In a toy robot's leg the thigh and the shin are separate beams, laid face to face and pinned at two points 8 mm apart so that they act as one rigid limb. This part is the pin at the shin's end hole.

- Thigh side: a round hole in an ABS beam 7.8 mm thick, recessed 6 mm across and 0.8 mm deep at both faces. It is 4.9 mm at mid-depth and widens to 4.95 mm at the recesses.
- Shin side: a cross-shaped hole in a beam of the same thickness, for a shaft 4.7 mm across with 1.84 mm arms. The hole is slightly smaller and springs open.
- The beams lie in planes 8 mm apart. Free length is 16.1 mm, centred between them.
- No looseness: play here shows at the foot.
- Worst load: 14 N sideways at the foot, 56 mm from the middle between the two pins.
- Pushed together and pulled apart by hand.
- 160,000 a year.

The foot's load makes a couple on the two pins: 14 x 56 / 8 = 98 N each, so I count on 100 N. The pin is therefore solid where the beams meet, and each end matches its own hole.

The thigh end is a round journal of 4.92 mm, 0.02 mm over its hole at mid-depth, so it sits there without sideways play. Only the middle 2.3 mm grips: at the recesses the hole is 0.03 mm wider than the journal, which leaves it a little room to tilt. A 5.8 mm collar fills the recess. A lip 5.2 mm across snaps into the far one, and a slit 6.5 mm long lets it close. The other end is a cross with 1.84 mm arms, chamfered by 0.5 mm to find its hole.

Acetal gives the snap its spring. The part is moulded in a split cavity, with one core pin for the bore, which stops 1.2 mm short of the collar's inner face.

The cross has about 13.5 mm² of section, so 100 N gives 7 MPa of shear. How the pin bears the tilting between the beams needs a test.

The part in CadQuery (millimetres):

```python
"""Friction axle pin."""

import math
import cadquery as cq

PITCH = 8
PLAY = 0.2  # every element is this much under the grid
ROOF = 1.2
HOLE_D = 4.9
RECESS_H = 0.8
CROSS_W = 1.8
GRIP = 0.04  # the cross is this much thicker than the shin's hole, which springs open
SHAFT_D = 4.7
PIN_BORE = 3.1
COLLAR_D = 5.8
LIP_D = 5.2
LIP_H = 0.5  # from the lip's crest to the pin's tip, a lead-in of 27 degrees
LIP_RELEASE = 35  # the slope of the lip's back, which closes the slit when the pin is pulled
SLIT_W = 1
SLIT_L = 6.5
FRICTION_D = HOLE_D + 0.02
END_PLAY = 0.1


def span(modules):
    return modules * PITCH - PLAY


def pin_end(length, diameter):
    """From the collar's face at z = 0, midway between the beams, along +z into the thigh: a hollow journal with a lip for the far recess of a hole, sloped on both sides."""
    crest = length - LIP_H
    foot = crest - (LIP_D - diameter) / 2 / math.tan(math.radians(LIP_RELEASE))
    body = (
        cq.Workplane("XZ")
        .polyline([
            (PIN_BORE / 2, 0),
            (COLLAR_D / 2, 0),
            (COLLAR_D / 2, RECESS_H),
            (diameter / 2, RECESS_H),
            (diameter / 2, foot),
            (LIP_D / 2, crest),
            (SHAFT_D / 2, length),
            (PIN_BORE / 2, length),
        ])
        .close()
        .revolve(360, (0, 0), (0, 1))
    )
    # the lip is oval, so that it passes the hole when the slit closes
    trim = (
        cq.Workplane("XY")
        .workplane(offset=foot - END_PLAY)
        .circle(COLLAR_D)
        .slot2D(LIP_D + END_PLAY, HOLE_D - END_PLAY)
        .extrude(length)
    )
    return body.cut(trim)


def slit(z, length=SLIT_L):
    """The slit in a pin's end at that height. Each half bends 0.15 mm, which strains it 1.2%: a pin goes in with 10 to 25 N and comes out with 15 to 35."""
    return (
        cq.Workplane("XZ")
        .center(0, z)
        .slot2D(2 * length, SLIT_W, 90)
        .extrude(COLLAR_D, both=True)
    )


def axle(length):
    """A cross axle from z = 0 down, with a lead-in at both ends."""
    arm = CROSS_W + GRIP
    cross = (
        cq.Workplane("XY")
        .rect(2 * SHAFT_D, arm)
        .extrude(-length)
        .union(cq.Workplane("XY").rect(arm, 2 * SHAFT_D).extrude(-length))
    )
    return (
        cq.Workplane("XY")
        .circle(SHAFT_D / 2)
        .extrude(-length)
        .edges("%CIRCLE")
        .chamfer(0.5)
        .intersect(cross)
    )


diameter = FRICTION_D

result = (
    pin_end(span(2) / 2, diameter)
    .cut(slit(span(2) / 2))
    .union(cq.Workplane("XY").circle(PIN_BORE / 2).extrude(ROOF))
    .union(axle(span(2) / 2 + RECESS_H).translate((0, 0, RECESS_H)))
)
```
